- Closes the top of a sealed steering servo, carries the upper ends of its shafts and holds it in the chassis.
- Datum: centre of the lower joint face, z up, y toward the output.
- Below: a locating rim 17.56 mm wide, its round ends centred on y ±10.25, up to 3 mm high; a 0.5 mm O-ring round it; M2 screws at x ±7.7, y ±17.95, reaching z 3.2.
- Output, y 10.25: 17.1 mm wheel; bearing 13 x 3.5, top at z 13.9, 575 N sideways; 1 mm O-ring above, on a 5.99 mm shaft.
- Flanged bushes, shank 3.53, seated at z 10.7: y -0.75 (1.5 long, 500 N) and y -9.75 (2 long, 180 N).
- Cover ring, bore 12.5, outside 18.8, at z 14.5; six M1.4 screws on a 15.6 mm circle.
- Chassis: screws on 10 x 48.5 mm, with grommets or washers under the seat at z 4.9; opening 41 x 20.5.
- Immersed in muddy water. 1,500 a year.

The bearing seats and the seal must stay in line under 575 N, and the case must not rust, so I mill it from 6061-T6 and anodise it. A casting would need these seats machined anyway, and 1,500 a year hardly repays its tool.

The gear room is a 17.6 mm oval, 0.04 mm wider than the rim. Its round ends leave solid corners for the M2 threads, and its side walls are 1.2 mm. At the mouth a rebate 0.38 mm deep squeezes the O-ring.

The bearing seat is 12.99 mm, a light press. Above it an 11.4 mm relief keeps the inner ring free, then a 7.6 mm gland squeezes the shaft O-ring by about a fifth. The roof rises to a plateau at z 14.5, which gives depth for bearing, bushes and ring screws. All bush seats and threads are blind, so none can leak.

The ears are 2.2 mm thick, with roots 0.3 mm thicker on each face. Their 4.5 mm holes open toward the tips.

The part in FreeCAD (millimetres):

```python
"""Top case."""

import math
import FreeCAD as App
import Part
from FreeCAD import Vector

CASE_W, CASE_L, CORNER_R = 20, 40.5, 1
CAP_H, MIDDLE_H, TOP_H = 2, 20.7, 12.1
EDGE, SMALL_EDGE, SEAM_EDGE = 0.3, 0.2, 0.1
OUTPUT_Y = CASE_L / 2 - 10
PLATEAU_W, PLATEAU_H, PLATEAU_CHAMFER = 18.8, 2.4, 1.3
PLATEAU_FRONT, PLATEAU_BOW_R, PLATEAU_CORNER_R = -18.9, 40, 3
BOSS_D, BOSS_H, SHAFT_HOLE_D = 12.5, 2.4, 6.3
RING_PCD = 15.6
RING_SCREWS = 6
RING_ANGLE = 30
EAR_SPAN, EAR_FROM, EAR_T = 54.7, 4.9, 2.2
EAR_HOLE_D, EAR_HOLES_X, EAR_HOLES_Y = 4.5, 10, 48.5
EAR_SLOT_W, EAR_TIP_R = 3, 0.4
EAR_ROOT_RISE, EAR_ROOT_R, EAR_ROOT_END = 0.3, 1, 22.2
FIT = 0.04
ROOM_W = 17.6
REGISTER_LEAD_IN = 0.15
REBATE_W = 0.65
REBATE_DEEP = 0.38
CASE_SCREWS_X = 15.4
CASE_SCREWS_Y = 35.9
# Taps: diameter, drill, thread length, drilled depth
CASE_TAP = (2, 1.6, 4, 5.2)
RING_TAP = (1.4, 1.1, 2.2, 2.7)
PINION_2_MODULE, PINION_2_TEETH, WHEEL_3_TEETH = 0.4, 9, 36
PINION_3_MODULE, PINION_3_TEETH, OUTPUT_WHEEL_TEETH = 0.5, 11, 33
FACE_1, FACE_2, FACE_3, FACE_4 = 1, 1.5, 3.3, 5.3
GEAR_GAP, THRUST_PROUD = 0.2, 0.1
END_PLAY, SHIM_T = 0.05, 0.15  # each shaft's shim is chosen from 0.05 to 0.3 to leave this play
STUB_3_LENGTH = FACE_3 + THRUST_PROUD
MIDDLE_BUSH_SHANK, REAR_BUSH_SHANK = 1.5, 2
BUSH_D = 3.5
FLANGE_T = 0.3
SEAT_SPARE = 0.1
MIDDLE_Y = OUTPUT_Y - PINION_3_MODULE * (PINION_3_TEETH + OUTPUT_WHEEL_TEETH) / 2
MOTOR_Y = MIDDLE_Y - PINION_2_MODULE * (PINION_2_TEETH + WHEEL_3_TEETH) / 2
UPPER_BEARING_D, UPPER_BEARING_WIDTH = 13, 3.5
BEARING_FIT = 0.01  # the outer rings are this tight in N7 seats, the inner rings this loose on g6 journals
SEAT_RELIEF_D = 11.4
RELIEF = 0.2
GLAND_D = 7.6
GLAND_H = 1.3
WELL_DEEP = 1.9
Z_MIDDLE = CAP_H
Z_TOP = Z_MIDDLE + MIDDLE_H
Z_DECK = Z_TOP - WELL_DEEP
Z_WHEEL_1 = Z_DECK + FLANGE_T
Z_WHEEL_2 = Z_WHEEL_1 + FACE_1 + GEAR_GAP
Z_OUTPUT = Z_WHEEL_2 + FACE_2 + GEAR_GAP
Z_WHEEL_3 = Z_OUTPUT + FACE_4 + GEAR_GAP
Z_SHIMS = Z_WHEEL_3 + STUB_3_LENGTH
Z_THRUST = Z_SHIMS + SHIM_T + END_PLAY
Z_CEILING = Z_THRUST + FLANGE_T
UPPER_SEAT_D = UPPER_BEARING_D - BEARING_FIT
CEILING = Z_CEILING - Z_TOP
UPPER_SEAT = Z_THRUST + UPPER_BEARING_WIDTH - Z_TOP
PLATEAU_TOP = TOP_H + PLATEAU_H
GLAND_FROM = UPPER_SEAT + RELIEF


def grid(across, along=0, y=0):
    return sorted({(i * across / 2, y + j * along / 2) for i in (-1, 1) for j in (-1, 1)})


def polar(radius, degrees, y=0):
    return radius * math.cos(math.radians(degrees)), y + radius * math.sin(math.radians(degrees))


CASE_SCREW_AT = grid(CASE_SCREWS_X, CASE_SCREWS_Y)
EAR_HOLE_AT = grid(EAR_HOLES_X, EAR_HOLES_Y)
RING_SCREW_ANGLES = [RING_ANGLE + k * 360 / RING_SCREWS for k in range(RING_SCREWS)]
RING_SCREW_AT = [polar(RING_PCD / 2, a, OUTPUT_Y) for a in RING_SCREW_ANGLES]
TOP_BUSHES = [(MIDDLE_BUSH_SHANK, MIDDLE_Y, CEILING), (REAR_BUSH_SHANK, MOTOR_Y, CEILING)]


def line(x1, y1, x2, y2):
    return Part.LineSegment(Vector(x1, y1, 0), Vector(x2, y2, 0)).toShape()


def arc(x, y, radius, start, end):
    """Counterclockwise arc about (x, y), angles in radians."""
    return Part.Circle(Vector(x, y, 0), Vector(0, 0, 1), radius).toShape(start, end)


def prism(edges, z, height):
    """Extrude a closed outline, its edges given in order."""
    face = Part.Face(Part.Wire(edges))
    face.translate(Vector(0, 0, z))
    return face.extrude(Vector(0, 0, height))


def edges_at(shape, z):
    """The edges centred at height z."""
    return [e for e in shape.Edges if abs(e.CenterOfMass.z - z) < 1e-4]


def oval(width):
    """The rooms' outline: round about the output and about its mirror image."""
    r = width / 2
    return [
        arc(0, OUTPUT_Y, r, 0, math.pi),
        line(-r, OUTPUT_Y, -r, -OUTPUT_Y),
        arc(0, -OUTPUT_Y, r, math.pi, 2 * math.pi),
        line(r, -OUTPUT_Y, r, OUTPUT_Y),
    ]


def ear_outline():
    x, y, tip = EAR_HOLES_X / 2, EAR_HOLES_Y / 2, EAR_SPAN / 2
    half, hole, r = EAR_SLOT_W / 2, EAR_HOLE_D / 2, EAR_TIP_R
    # The rounded corners between slot and hole
    turn = math.acos((half + r) / (hole + r))
    neck = y + (hole + r) * math.sin(turn)
    left, right = x - half - r, x + half + r
    side = CASE_W / 2
    edges = [
        line(0, tip, left, tip),
        arc(left, tip - r, r, 0, math.pi / 2),
        line(x - half, tip - r, x - half, neck),
        arc(left, neck, r, -turn, 0),
        arc(x, y, hole, math.pi - turn, 2 * math.pi + turn),
        arc(right, neck, r, math.pi, math.pi + turn),
        line(x + half, neck, x + half, tip - r),
        arc(right, tip - r, r, math.pi / 2, math.pi),
        line(right, tip, side - CORNER_R, tip),
        arc(side - CORNER_R, tip - CORNER_R, CORNER_R, 0, math.pi / 2),
        line(side, tip - CORNER_R, side, 0),
    ]
    edges += [e.mirror(Vector(0, 0, 0), Vector(0, 1, 0)) for e in reversed(edges)]
    edges += [e.mirror(Vector(0, 0, 0), Vector(1, 0, 0)) for e in reversed(edges)]
    return edges


def plateau_outline(round_end=True):
    """The label face: bowed in front, and round about the output unless it runs straight on."""
    side, r = PLATEAU_W / 2, PLATEAU_CORNER_R
    bow_y = PLATEAU_FRONT + PLATEAU_BOW_R
    spread = math.asin((side - r) / (PLATEAU_BOW_R - r))
    corner_y = bow_y - (PLATEAU_BOW_R - r) * math.cos(spread)
    end = OUTPUT_Y if round_end else CASE_L
    return [
        arc(0, bow_y, PLATEAU_BOW_R, 1.5 * math.pi - spread, 1.5 * math.pi + spread),
        arc(side - r, corner_y, r, 1.5 * math.pi + spread, 2 * math.pi),
        line(side, corner_y, side, end),
        arc(0, OUTPUT_Y, side, 0, math.pi) if round_end else line(side, end, -side, end),
        line(-side, end, -side, corner_y),
        arc(r - side, corner_y, r, math.pi, 1.5 * math.pi - spread),
    ]


def tapped_holes(points, z, tap, way):
    """Blind threads that open at height z and run up (1) or down (-1)."""
    d, drill, thread, deep = tap
    holes = []
    for x, y in points:
        holes.append(Part.makeCylinder(d / 2, thread, Vector(x, y, z), Vector(0, 0, way)))
        holes.append(Part.makeCylinder(drill / 2, deep, Vector(x, y, z), Vector(0, 0, way)))
    return holes


def rebate():
    """The room for a case O-ring, and behind it the lead-in of the register."""
    ring = prism(oval(ROOM_W + 2 * REBATE_W), 0, REBATE_DEEP)
    top = REBATE_DEEP + REGISTER_LEAD_IN
    lead_in = prism(oval(ROOM_W + 2 * REGISTER_LEAD_IN), 0, top)
    lead_in = lead_in.makeChamfer(REGISTER_LEAD_IN, edges_at(lead_in, top))
    return [ring, lead_in]


# Plateau: its chamfer runs straight on and dies away on the round end
plateau = prism(plateau_outline(round_end=False), TOP_H, PLATEAU_H)
plateau = plateau.makeChamfer(PLATEAU_CHAMFER, edges_at(plateau, PLATEAU_TOP))
plateau = plateau.common(prism(plateau_outline(), TOP_H, PLATEAU_H))

body = Part.makeBox(CASE_W, CASE_L, TOP_H, Vector(-CASE_W / 2, -CASE_L / 2, 0))
body = body.makeFillet(CORNER_R, edges_at(body, TOP_H / 2))
body = body.makeChamfer(EDGE, edges_at(body, TOP_H))
body = body.makeChamfer(SEAM_EDGE, edges_at(body, 0))

# Ears, and their thicker roots
ears = prism(ear_outline(), EAR_FROM, EAR_T).removeSplitter()
ears = ears.makeChamfer(SMALL_EDGE, edges_at(ears, EAR_FROM + EAR_T) + edges_at(ears, EAR_FROM))

roots = Part.makeBox(CASE_W, 2 * EAR_ROOT_END, EAR_T + 2 * EAR_ROOT_RISE,
                     Vector(-CASE_W / 2, -EAR_ROOT_END, EAR_FROM - EAR_ROOT_RISE))
for y, z in grid(2 * EAR_ROOT_END, EAR_T + 2 * EAR_ROOT_R, EAR_FROM + EAR_T / 2):
    roots = roots.cut(Part.makeCylinder(EAR_ROOT_R, CASE_W + 2, Vector(-CASE_W / 2 - 1, y, z), Vector(1, 0, 0)))
for x, y in EAR_HOLE_AT:
    roots = roots.cut(Part.makeCylinder(EAR_HOLE_D / 2 + SMALL_EDGE, TOP_H, Vector(x, y, 0)))

# Bearing boss
boss = Part.makeCylinder((BOSS_D - FIT) / 2, BOSS_H, Vector(0, OUTPUT_Y, PLATEAU_TOP))
boss = boss.makeChamfer(EDGE, edges_at(boss, PLATEAU_TOP + BOSS_H))

case = plateau.fuse(body).removeSplitter()
case = case.fuse(ears).removeSplitter()
case = case.fuse(roots).removeSplitter()
case = case.fuse(boss).removeSplitter()

# Gear room, with the O-ring's rebate at its mouth
case = case.cut(prism(oval(ROOM_W), 0, CEILING))
for room in rebate():
    case = case.cut(room)

# Bearing seat, relief for the inner ring, seal gland and shaft hole
seat_at = Vector(0, OUTPUT_Y, CEILING)
gland_at = Vector(0, OUTPUT_Y, GLAND_FROM)
for tool in (
    Part.makeCylinder(UPPER_SEAT_D / 2, UPPER_SEAT - CEILING, seat_at),
    Part.makeCylinder(SEAT_RELIEF_D / 2, GLAND_FROM - CEILING, seat_at),
    Part.makeCylinder(GLAND_D / 2, GLAND_FROM + GLAND_H - CEILING, seat_at),
    Part.makeCylinder(SHAFT_HOLE_D / 2, TOP_H, seat_at),
    Part.makeCone(UPPER_SEAT_D / 2 + EDGE, UPPER_SEAT_D / 2, EDGE, seat_at),
    Part.makeCone(GLAND_D / 2 + EDGE, GLAND_D / 2, EDGE, gland_at),
):
    case = case.cut(tool)

for shank, y, face in TOP_BUSHES:
    case = case.cut(Part.makeCylinder(BUSH_D / 2, shank + SEAT_SPARE, Vector(0, y, face)))
    case = case.cut(Part.makeCone(BUSH_D / 2 + SMALL_EDGE, BUSH_D / 2, SMALL_EDGE, Vector(0, y, face)))

for hole in tapped_holes(CASE_SCREW_AT, 0, CASE_TAP, 1) + tapped_holes(RING_SCREW_AT, PLATEAU_TOP, RING_TAP, -1):
    case = case.cut(hole)

result = case.removeSplitter()
Part.show(result)
```
